This nut keeps a turning hose spigot in the neck of a pool cleaner's head and must come off by hand. Measured from the head's shoulder, a 2 mm washer lies first, and the neck ends at 14 mm; its right-handed thread is 39 mm over the ridge, 3 mm in pitch and 0.8 mm deep, three turns starting at 3.5 mm. On the neck lie a 1 mm thrust washer and the spigot's flange, 37.4 mm across and 2.5 mm thick, which needs about 0.7 mm of end play, while a 35 mm shoulder of the spigot passes out through the nut and turns in it. A pull of 100 N on the hose lands on the nut, under pool water; 20,000 a year.

Seated on the washer, the nut needs 14 − 2 + 1 + 2.5 + 0.7 = 16.2 mm of room inside. A 2.5 mm end wall closes it, with a 35.3 mm eye for the spigot's shoulder. That leaves a shelf of 1.05 mm under the flange, or 120 mm², so 100 N presses on it with 0.8 MPa.

The thread has two turns, 0.8 mm deep, in a 39.3 mm bore. It overlaps the neck's ridge by 0.65 mm.

Polypropylene suits the moulding as well as the water. The nut can be pushed straight off its core, whose radius is about 1 mm more than the ridge's, stretching by 1 / 18.85, about 5 %, so the mould needs no unscrewing drive. For that the nut must be free to grow, so the cavity that forms its outside opens first. The wall round the thread is 1.3 mm between the outside ribs and 2.3 mm at them, thin enough to stretch. Ridges round the outside would lie along the way the hand turns, so a wet hand would have only friction on a smooth round nut, which couldn't be counted on to come off by hand. So 24 ribs run along its length and give the fingers edges to push on. They are about 1 mm high, and 1.2 mm wide at the open end, narrowing to 0.6 mm. The whole outside narrows toward the end wall, so one cavity drawn off lengthways forms it, without side slides.

CAD program (CadQuery, mm):

```python
"""Swivel nut. z = 0 is its open end, on the washer 2 mm above the head's shoulder; z runs toward the hose."""

import math
import cadquery as cq

WALL = 2.5
DRAFT = 1.0
LEAD_IN = 0.6
THREAD_D, THREAD_PITCH, THREAD_DEPTH, THREAD_PLAY, NECK_H = 39, 3, 0.8, 0.15, 14  # a coarse moulded thread
THREAD_START, THREAD_TURNS, THREAD_ROOT, THREAD_CREST = 3.5, 3, 1.7, 0.7
CUFF_STOP_D = 35
FLANGE_T = 2.5
SWIVEL_PLAY = 0.3
THRUST_T, END_PLAY = 1, 0.7
WASHER_T = 2
NUT_D, NUT_RIBS, NUT_RIB_H, NUT_RIB_W = 42.4, 24, 1, 1.2
NUT_ROOM = NECK_H - WASHER_T + THRUST_T + FLANGE_T + END_PLAY


def tan(degrees):
    return math.tan(math.radians(degrees))


def thread_ridge(root, way, start, turns, crest_lean=0.0):
    """A right-handed ridge that stands out from (1) or in from (-1) the radius root."""
    sunk, flank = 0.4, (THREAD_ROOT - THREAD_CREST) / 2 / THREAD_DEPTH
    foot, crest = THREAD_ROOT / 2 + sunk * flank, root + way * THREAD_DEPTH
    section = [(root - way * sunk, foot), (crest, THREAD_CREST / 2), (crest + crest_lean, -THREAD_CREST / 2), (root - way * sunk, -foot)]
    helix = cq.Wire.makeHelix(THREAD_PITCH, THREAD_PITCH, root)
    turn = cq.Workplane("XZ").polyline(section).close().sweep(helix, isFrenet=True).val()
    return cq.Workplane("XY").newObject(
        [turn.moved(cq.Location((0, 0, start + k * THREAD_PITCH))) for k in range(turns)]
    )


r, top, eye, bore = NUT_D / 2, NUT_ROOM + WALL, (CUFF_STOP_D + SWIVEL_PLAY) / 2, THREAD_D / 2 + THREAD_PLAY
nut = (
    cq.Workplane("XZ")
    .polyline([(bore + LEAD_IN, 0), (r + 0.3, 0), (r, 2), (r - 0.5, top), (eye + 0.3, top), (eye, NUT_ROOM),
               (bore - 0.6, NUT_ROOM), (bore, NUT_ROOM - 4), (bore + (NUT_ROOM - 4) * tan(1.5 * DRAFT), 0.4)])
    .close()
    .revolve(360, (0, 0), (0, 1))
    .faces(">Z").edges(cq.selectors.RadiusNthSelector(-1)).fillet(1.2)
)

# ribs along the nut give a wet hand its hold; they narrow toward the hose, the way the cavity draws off
ribs = (
    cq.Workplane("XY")
    .polarArray(r + NUT_RIB_H - (NUT_RIB_H + 0.8) / 2, 180 / NUT_RIBS, 360, NUT_RIBS)
    .rect(NUT_RIB_H + 0.8, NUT_RIB_W)
    .extrude(NUT_ROOM, taper=DRAFT)
)
nut = nut.union(ribs)

# its ridge bears on the underside of the neck's
flank = (THREAD_ROOT - THREAD_CREST) / 2 / THREAD_DEPTH
below = (THREAD_ROOT + THREAD_CREST) / 2 - THREAD_PLAY * flank + 0.01
nut = nut.union(
    thread_ridge(bore, -1, THREAD_START + THREAD_PITCH - WASHER_T - below, THREAD_TURNS - 1, THREAD_CREST * tan(5 * DRAFT))
)

result = nut
```
